- Guides a sliding rod in the mouth of a forearm tube, keeps it from rolling and ends its stroke.
- Datum: the bush's inner end, 0 mm. The outer end must be at 36 mm.
- Tube: 7.3 mm seat from 0 to 27 mm, bonded.
- Rod: 5.95 mm, polished steel, with one flat 2.55 mm from its axis. The flat ends in a 5 mm neck, which starts at 15 mm when the slide is closed.
- A 6.45 mm piston on the rod must stop at 0 mm. A 7 mm collar stops on the outer end.
- The rod enters from the inner end.
- Side load at the hand gives up to 0.15 N m at the outer end; stopping force about 6 N.
- Silicone grease, indoor use, seen and touched by students.
- 10 bushes a year.

Brass C360 runs well on polished steel and reams accurately. Outside and bore are turned in one chucking, so the rod lies true in the tube.

The outside is 7.25 mm, which leaves 0.05 mm on the diameter for adhesive. The 6 mm bore gives the rod 0.05 mm of play, over about 31 mm drawn out but only 10 mm closed. Over 10 mm the side load presses with 6 × 150 / (6 × 10²) = 1.5 MPa, which is low for brass.

The key is a D-shaped hole in the first 4 mm. Its flat lies 2.58 mm from the axis, 0.03 mm off the rod's flat. Its round part is 6.2 mm wide, so it leaves the guiding to the bore. The 5 mm neck passes the flat too. Corners of 0.8 mm radius let a small cutter make the hole.

Because the hole is narrower than the 6.45 mm piston, the inner face is also the end stop. The 9 mm nose that shows is plated.

The part in build123d (millimetres):

```python
"""Guide bush. Guides the rod and keys it by its flat; the piston stops on its inner end and the collar on its nose."""

from build123d import *

STROKE = 60
BUSH_D, BUSH_END = 7.25, 129
BUSH_BORE = 6
LIP_D, LIP_H, LIP_R = 6.2, 4.6, 0.8              # the D-shaped hole in the bush's inner end: diameter, depth, corners
LIP_L, LIP_PLAY = 4, 0.03                        # its flat side, which is the slide's key
ROD_FLAT = 2.55                                  # from the axis, toward -Y: keeps the slide from turning
PISTON_L = 12
PISTON_AT = 21
SMALL_BREAK = 0.15
ROD_AT = PISTON_AT + PISTON_L
BUSH_AT = ROD_AT + STROKE
BUSH_L = BUSH_END - BUSH_AT
UP = (Align.CENTER, Align.CENTER, Align.MIN)


def end_edges(part, axis):
    """The edges of the two outermost faces along an axis."""
    groups = part.edges().group_by(axis)
    return groups[0] + groups[-1]


def lip_outline():
    with BuildSketch() as hole:
        Circle(LIP_D / 2)
        split(bisect_by=Plane.ZX.offset(-ROD_FLAT - LIP_PLAY))
        fillet([v for v in hole.vertices() if v.Y < -ROD_FLAT], LIP_R)
    return hole.sketch


with BuildPart() as bush:
    Cylinder(BUSH_D / 2, BUSH_L, align=UP)
    with Locations((0, 0, LIP_L)):
        Cylinder(BUSH_BORE / 2, BUSH_L, align=UP, mode=Mode.SUBTRACT)
    chamfer(end_edges(bush, Axis.Z), SMALL_BREAK)
    extrude(lip_outline(), amount=LIP_H, mode=Mode.SUBTRACT)

result = bush.part
```
